At a drone's tail this piece fixes the XT30 battery plug, mouth up and flush with the deck, against 30 N of push and pull; 3,000 a year. The plug is 5.2 mm long, 10.2 mm wide and 9.5 mm high, with a groove 0.5 mm deep in each end, 1.4 to 2.8 mm above its base. From the plug's axis at the underside of the 2 mm deck plate, a notch 13.6 mm wide runs from 2.8 mm ahead to the plate's rear edge, 2.2 mm behind; its inner corners have a radius of 1.5 mm. M2 screws come down through the plate 1.6 mm ahead, at ±9.7 mm, and reach 4 mm below it. A rear cover is held by M2 screws from both sides, 1.3 mm behind the axis and 2.2 mm below the plate. Frame posts, 3.5 mm thick, stand 4.2 mm ahead at ±15.3 mm. Leads leave downward.

Friction alone won't hold 30 N for years, so I use the plug's own shape. It slides in from behind, over two ledges and onto two ribs that enter its grooves. Pushing loads the ledges: 30 / (2 × 1.0 × 5.2) = 3 MPa. Pulling loads the ribs, which overlap the plug by 0.4 mm: 30 / (2 × 0.4 × 5.2) = 7 MPa. Glass-filled nylon takes both.

The channel is open below between the ledges for the leads, and open above at full width, so the mating plug closes fully. A collar fills the plate's notch up to deck level.

The block is 24.2 mm wide, which clears the posts by 1.4 mm, and 10 mm high. Under a 4.4 mm roof, which takes the deck screws, it is cored to walls of about 1.2 mm to avoid sinks there. The roof itself is moulded solid, nearly four times as thick as the walls, and can sink or hold voids where the screws are tapped. So the mould needs a gate into the roof on each side of the channel, to keep it packed while it sets. A slide from behind forms the channel. The screw holes are drilled and tapped afterwards.

CAD program (build123d, mm):

```python
"""Plug holder. About the plug's axis, from the underside of the upper plate."""

from build123d import *

def twofold(x, y):
    return [(x, -y), (x, y)]


DOWN = (Align.CENTER, Align.CENTER, Align.MAX)
M2 = 2.0
PLATE = 2
FOOT_H = 2
POST_L = 22
Z_LOWER = FOOT_H + PLATE  # top of the lower plate
Z_UNDER = Z_LOWER + POST_L  # underside of the upper plate
Z_DECK = Z_UNDER + PLATE
CORNER = 1
TAIL_X = 60.8
DRAFT = 0.6
PLUG, PLUG_X = (5.2, 10.2, 9.5), 58.6  # XT30: pins 5 mm apart
PLUG_GROOVE = (0.5, 1.4, 2.8)  # the grip in each end of its solid base: depth, from and to which height
PLUG_PLAY, PLUG_LEDGE = 0.2, 1  # ribs in those grooves take the pull of unplugging, and ledges the push
HOLDER_X, HOLDER_W, HOLDER_H, HOLDER_WALL, HOLDER_ROOF = (54.7, 61.9), 24.2, 10, 1.2, 4.4
HOLDER_COLLAR, HOLDER_SCREW, PINCH = 13.2, (57, 9.7), (59.9, 23.8)
Z_PLUG = Z_DECK - PLUG[2]


def plug_channel():
    """The plug slides into this from behind, over two ledges and on two ribs; the top is open at the plug's full width."""
    side, floor, (depth, low, high), play = (PLUG[1] + PLUG_PLAY) / 2, Z_PLUG - Z_UNDER, PLUG_GROOVE, PLUG_PLAY / 2
    ledge, rib = PLUG[1] / 2 - PLUG_LEDGE, (floor + low + play, floor + high - play)
    half = [(ledge, -HOLDER_H - 1), (ledge, floor), (side, floor), (side, rib[0]), (side - depth, rib[0]), (side - depth, rib[1]), (side, rib[1]), (side, PLATE + 1)]
    with BuildPart(mode=Mode.PRIVATE) as channel:
        with BuildSketch(Plane.YZ.offset(-(PLUG[0] + PLUG_PLAY) / 2)):
            Polygon(*half, *[(-y, z) for y, z in half[::-1]], align=None)
        extrude(amount=2 * PLUG[0], dir=(1, 0, 0))
    return channel.part


def holder_body():
    """The plug holder before its holes are tapped."""
    x0, x1 = (x - PLUG_X for x in HOLDER_X)
    mid, wall = (x0 + x1) / 2, HOLDER_WALL
    with BuildPart() as holder:
        with BuildSketch():
            with Locations((mid, 0)):
                RectangleRounded(x1 - x0, HOLDER_W, CORNER / 2)
        extrude(amount=-HOLDER_H, taper=DRAFT)
        with BuildSketch():
            with Locations((x1, 0)):
                RectangleRounded(x1 + PLUG[0] / 2, HOLDER_COLLAR, CORNER, align=(Align.MAX, Align.CENTER))
                Rectangle(x1 + PLUG_X - TAIL_X - PLUG_PLAY / 2, HOLDER_W - 2 * CORNER, align=(Align.MAX, Align.CENTER))
        extrude(amount=PLATE)
        add(plug_channel(), mode=Mode.SUBTRACT)
        with BuildSketch(Plane.XY.offset(-HOLDER_H)):  # cored from below
            room = HOLDER_W / 2 - PLUG[1] / 2 - 2 * wall - 0.2
            with Locations(twofold(mid, PLUG[1] / 2 + wall + 0.1 + room / 2)):
                RectangleRounded(x1 - x0 - 2 * wall, room, 0.5)
        extrude(amount=HOLDER_H - HOLDER_ROOF, taper=DRAFT, mode=Mode.SUBTRACT)
    return holder.part


with BuildPart() as holder:
    add(holder_body())
    with Locations(twofold(HOLDER_SCREW[0] - PLUG_X, HOLDER_SCREW[1])):
        Cylinder(M2 / 2, HOLDER_ROOF + 0.1, align=DOWN, mode=Mode.SUBTRACT)
    with Locations((PINCH[0] - PLUG_X, 0, PINCH[1] - Z_UNDER)):
        Cylinder(M2 / 2, HOLDER_W, rotation=(90, 0, 0), mode=Mode.SUBTRACT)

result = holder.part
```
